To line a laser tube up with its mirrors, the user raises or lowers a cradle by fractions of a millimetre. The cradle stands on an M6 threaded rod that cannot turn. This part is the nut that carries the rod.

It sits in a window through a 14 mm thick base, with the rod passing down the window's centre. At the cradle's full height the rod ends 2 mm above the window's floor. The window is 28 mm wide and 6.4 mm high, and its corners have a 2.5 mm radius.

What it must do:
- carry 25 N down onto the window's floor;
- turn by fingertip from either face of the base, without tools;
- have no more than 0.5 mm of free movement in height;
- go in from the side before the rod is fitted.

1,200 are needed a year, for dry indoor use.

A round nut with a grippy rim is a quick job from bar: turn, knurl, tap M6 and part off. 6061-T6 is strong enough for 25 N, even on the 4 mm of thread that the rod still fills at full height.

The window decides the size. Between its corner radii the floor is 23 mm wide, so a 22 mm wheel sits flat without riding up on them. It then stands 4 mm out of each face of the 14 mm base, where a fingertip can push it.

At 6 mm thick it has 0.4 mm of play in height, so it turns freely.

One turn lifts the cradle 1 mm. With a friction coefficient of 0.2, lifting the load takes about 20 N mm in the thread and 0.2 x 25 N x 7 mm = 35 N mm under the wheel's wide face. That makes 55 N mm, or 5 N at the rim, which a fingertip can still push. Chamfers of 0.5 mm take the sharp edge off both faces.

The model, in build123d:

```python
"""Thumb wheel."""

from build123d import *

LEAD_IN = 0.5
WHEEL_D = 22
WHEEL_T = 6


def outline(corners, plane=Plane.XY):
    """A sketch through corners; a third value rounds that corner."""
    with BuildSketch(plane) as sketch:
        Polygon(*[c[:2] for c in corners], align=None)
        for x, y, radius in (c for c in corners if len(c) == 3):
            fillet(sketch.vertices().sort_by_distance((x, y, 0))[0], radius)
    return sketch.sketch


def turned(outside, inside=()):
    """Revolves two lists of (diameter, z) about z; both run the same way, and a solid piece has no inside."""
    inside = inside or [(0, outside[0][1]), (0, outside[-1][1])]
    revolve(outline([(d / 2, z) for d, z in [*outside, *inside[::-1]]], Plane.XZ), Axis.Z)


def chamfered(d, low, high, edge=LEAD_IN):
    return [(d - 2 * edge, low), (d, low + edge), (d, high - edge), (d - 2 * edge, high)]


WHEEL_PROFILE = chamfered(WHEEL_D, 0, WHEEL_T), [(6, 0), (6, WHEEL_T)]

with BuildPart() as wheel:
    turned(*WHEEL_PROFILE)

result = wheel.part
```
